- The foot of a turning jewellery stand, which keeps it upright by weight and width.
- Datum: the centre of its underside.
- A 6.35 mm steel pole stands upright at the centre for good, its end level with the underside.
- A soft pad goes underneath and stops 2 mm short of the edge all round.
- The rest of the stand weighs 0.44 kg. The whole may weigh 0.85 kg.
- Tipping case: 3 N hung 120 mm from the axis, plus a 0.5 N sideways push 440 mm up.
- Chains hang down 94 mm from the axis and must clear it.
- Dry rooms; 20,000 a year.

Weight and radius both resist tipping, so I use a plain disc of S235 plate, 140 mm across and 2.66 mm thick. It weighs 0.32 kg and brings the stand to 0.76 kg.

The stand tips about the pad's edge, at 68 mm. It resists with 7.5 N × 68 = 510 N mm, against 3 × 52 + 0.5 × 440 = 376 N mm. A 100 mm disc of the same plate would resist with 286 N mm against 436, and fall. At a 70 mm radius the edge stays 24 mm inside the hanging chains.

One stroke of a compound die pierces and blanks it. The 6.5 mm hole gives the pole 0.15 mm of clearance, and it is wider than the plate is thick, which spares the punch. The burr side goes down. The pad covers the burr round the hole but stops 2 mm short of the one round the rim, where fingers lift the stand, so that side is deburred by belt and brush before welding. The pole is welded round its foot on the top face.

CAD program (OpenSCAD, mm):

```openscad
// Base.

$fn = 256;

base_d = 140;
base_t = 2.66;
base_hole = 6.5;  // the pole stands in it

eps = 0.01;

difference() {
    cylinder(d = base_d, h = base_t);
    translate([0, 0, -eps])
        cylinder(d = base_hole, h = base_t + 2 * eps);
}
```
